- Lid of a surveying instrument's base. It carries the vertical axis's fixed sleeve and motor.
- Datum: the seat of the sleeve's flange, facing up. The sleeve is 30 mm across at its pilot; its 61 mm flange has four M3 screws on a 26.5 mm radius.
- Stator: 60 mm across, 10 mm long, its top 10 mm below the datum. Its windings, 56.4 mm across, rise 4.5 mm above it.
- Brush ring: three M2.5 screws on a 35 mm radius, 29.5 mm below.
- The drum underneath has a 110 mm pilot and a seat 3 mm below the datum, with three M3 screws from below on a 40.5 mm radius. These stand in posts, midway between the brush ring's screws. Flange sealant closes the joint at the rim.
- A rubber lip seal sits round an 87 mm spigot, up to 5 mm above the datum.
- Loads: 180 N upward through the sleeve, up to 19 mm off its axis; 0.6 N m from the motor.
- Rain on top, IP65. 3,000 a year.

Sleeve and stator must share one axis, so a single piece holds both: a lid with a can hanging from it. At 3,000 a year it is die-cast in A380, with draft on every wall, and only fits and screw holes are machined.

The stator is bonded in a 60.05 mm bore against a shoulder about 1 mm wide. Above it a narrower chamber clears the windings, under a 4 mm roof that holds the sleeve's screws. The can's wall is about 2.8 mm at its lower end, where three bosses take the brush ring.

The rim is turned to 109.85 mm for the drum's pilot and is 3 mm thick. The worst drum screw pulls 180/3 + 2 × 180 × 19/(3 × 40.5) = 116 N at 7.2 mm from the can: 116 × 7.2 / (10 × 3²/6) = 56 MPa over a 10 mm strip.

The seal's spigot is a raised lip, so standing water would have to climb 5 mm to get in. The drum's screw holes end blind in bosses, so they open no path for water.

The part in CadQuery (millimetres):

```python
"""Motor case. Z points up, and the datum, the seat of the sleeve's flange, lies at z = 84 (DRUM_TOP)."""

import math
import cadquery as cq

UP, DOWN = cq.Vector(0, 0, 1), cq.Vector(0, 0, -1)
PITCH = {2.5: 0.45, 3: 0.5}


def rise(run, angle):
    return run * math.tan(math.radians(angle))


def circle_of(r, angles, z=0):
    return [cq.Vector(r * math.cos(math.radians(a)), r * math.sin(math.radians(a)), z) for a in angles]


def peg(start, way, d, length, angle):
    """A round boss or pin, d across at its start, that narrows by the draft angle (or widens, if that is negative)."""
    return cq.Workplane(obj=cq.Solid.makeCone(d / 2, d / 2 - rise(length, angle), length, cq.Vector(start), way))


def tapped(size, thread):
    """A blind hole upward from the origin, with its drill point; the thread stands at its major diameter."""
    r = (size - PITCH[size]) / 2
    depth = round(thread + 1.6 * PITCH[size], 2)
    return (
        cq.Workplane("XZ")
        .polyline([
            (0, -0.3), (size / 2, -0.3), (size / 2, thread),
            (r, thread), (r, depth), (0, depth + rise(r, 31)),
        ])
        .close()
        .revolve(360, (0, 0), (0, 1))
    )


LEVEL_ANGLES = (180, 300, 60)
DRUM_TOP = 84
DRUM_PILOT = 110
LID_UNDER = 81
POST_R = 40.5
PILOT_PLAY = 0.15
MOTOR_D = 60
STATOR_Z, CASE_CEILING, CASE_LOW, CASE_BOSS_R, CASE_BOSS_ANGLES = 74, 80, 54.5, 35, (0, 120, 240)
LIP_D, LIP_TOP = 88, 89
SEAL_SPIGOT = 87  # the seal is bonded on the case's lip, opens downward and wipes a bore in the floor of the frame that turns above the lid, with 4 N, in silicone grease
SLEEVE_PILOT = 30
SLEEVE_SCREW_R = 26.5

# the lip that carries the seal
lip = peg((0, 0, DRUM_TOP - 1), UP, LIP_D, LIP_TOP - DRUM_TOP + 1, 2).cut(
    peg((0, 0, DRUM_TOP - 1), UP, LIP_D - 4.6, 7, -2)
)
for p in circle_of(POST_R, LEVEL_ANGLES, DRUM_TOP - 1):
    lip = lip.union(peg(p, UP, 6.8, LIP_TOP - DRUM_TOP + 1, 2))
lip = lip.intersect(cq.Workplane(origin=(0, 0, DRUM_TOP - 2)).circle(SEAL_SPIGOT / 2).extrude(10))

case = (
    cq.Workplane(origin=(0, 0, LID_UNDER))
    .circle((DRUM_PILOT - PILOT_PLAY) / 2)
    .extrude(DRUM_TOP - LID_UNDER)
    .union(lip)
    .union(peg((0, 0, LID_UNDER + 1), DOWN, MOTOR_D + 6.6, LID_UNDER - CASE_LOW - 1, 1))
)
for p in circle_of(CASE_BOSS_R - 0.5, CASE_BOSS_ANGLES, LID_UNDER + 1):
    case = case.union(peg(p, DOWN, 8, LID_UNDER + 1 - CASE_LOW, 1))

# room for the motor, seat of the stator and bore for the sleeve
case = (
    case
    .cut(peg((0, 0, STATOR_Z - 1), UP, MOTOR_D - 2.2, CASE_CEILING - STATOR_Z + 1, 2))
    .cut(cq.Workplane(origin=(0, 0, STATOR_Z)).circle((MOTOR_D + 0.05) / 2).extrude(-25))
    .cut(cq.Workplane(origin=(0, 0, 78)).circle(SLEEVE_PILOT / 2).extrude(8))
)

# sleeve screws, M3 through the ceiling
case = case.cut(
    cq.Workplane(origin=(0, 0, DRUM_TOP))
    .polarArray(SLEEVE_SCREW_R, 45, 360, 4)
    .circle(3 / 2)
    .extrude(-5)
)

# lid screws, M3, and case boss screws, M2.5
for p in circle_of(POST_R, LEVEL_ANGLES, LID_UNDER):
    case = case.cut(tapped(3, 5.2).translate(p))
for p in circle_of(CASE_BOSS_R, CASE_BOSS_ANGLES, CASE_LOW):
    case = case.cut(tapped(2.5, 5.5).translate(p))

result = case
```
